- Holds a spray nozzle on a drone's boom, as the upper half of a two-part clamp.
- Boom: a laminate tube, 20 mm outside with a wall of only 1 mm, which must not be crushed at one spot.
- Lower half: a bought nozzle body, shaped to the tube. It has M3 threads 18 mm either side of the tube's axis, and its joint face is 0.5 mm below that axis. M3 x 12 cap screws come from above and may enter the body by at most 7.5 mm.
- The nozzle hangs below and weighs about 35 g. Hard landings and knocks try to turn it round the tube.
- Wet with pesticide in use; the nozzle must come off for cleaning or replacement.
- 1,600 a year.

A thin laminate tube wants even pressure, so this half wraps almost a full half-turn of it: a 10 mm bore radius, 14 mm long, with a 3.5 mm wall. It stops 0.5 mm above the tube's axis. With the body's own 0.5 mm that leaves a 1 mm gap, so the screws tighten on the tube before the halves meet.

An ear on each side carries a 3.4 mm hole, 18 mm from the axis. Its top is 5 mm above the axis, so a 12 mm screw reaches 7 mm below it and enters the body by 6.5 mm. Radii of 3.2 mm ease the corners between ring and ears.

The section is constant, which suggests an extrusion, but 1,600 pieces of 14 mm make only 22 m a year, too little for a die. I mill the profile from the end in 6061-T6, drill the two holes in a jig, and anodise against the spray.

The part in build123d (millimetres):

```python
"""Nozzle clamp."""

from build123d import *

CLEAR = {3: 3.4, 4: 4.5, 5: 5.5, 6: 6.6}  # ISO 273, medium
BOOM_D = 20
SADDLE_WALL = 3.5
SADDLE_GAP = 0.5
SADDLE_EAR = 5
NOZZLE_CLAMP_W = 14
NOZZLE_SCREW = 18
Z = Vector(0, 0, 1)
ON_BASE = (Align.CENTER, Align.CENTER, Align.MIN)


def boss(at, along, diameter, length, mode=Mode.ADD):
    with Locations(Plane(at, z_dir=along)):
        Cylinder(diameter / 2, length, align=ON_BASE, mode=mode)


def hole(at, along, diameter, depth):
    boss(at, along, diameter, depth, Mode.SUBTRACT)


def saddle_sketch(side):
    """Half of a ring clamp round the boom, with an ear at each side."""
    with BuildSketch(Plane.YZ) as sketch:
        Circle(BOOM_D / 2 + SADDLE_WALL)
        Rectangle(2 * NOZZLE_SCREW + 8, 2 * SADDLE_EAR)
        fillet([v for v in sketch.vertices() if abs(v.X) < NOZZLE_SCREW], 3.2)
        Circle(BOOM_D / 2, mode=Mode.SUBTRACT)
        with Locations((0, side * (SADDLE_GAP - BOOM_D))):
            Rectangle(4 * BOOM_D, 2 * BOOM_D, mode=Mode.SUBTRACT)
    return sketch.sketch


with BuildPart() as clamp:
    extrude(saddle_sketch(1), NOZZLE_CLAMP_W / 2, both=True)
    for y in (-NOZZLE_SCREW, NOZZLE_SCREW):
        hole((0, y, 0), Z, CLEAR[3], BOOM_D)

result = clamp.part
```
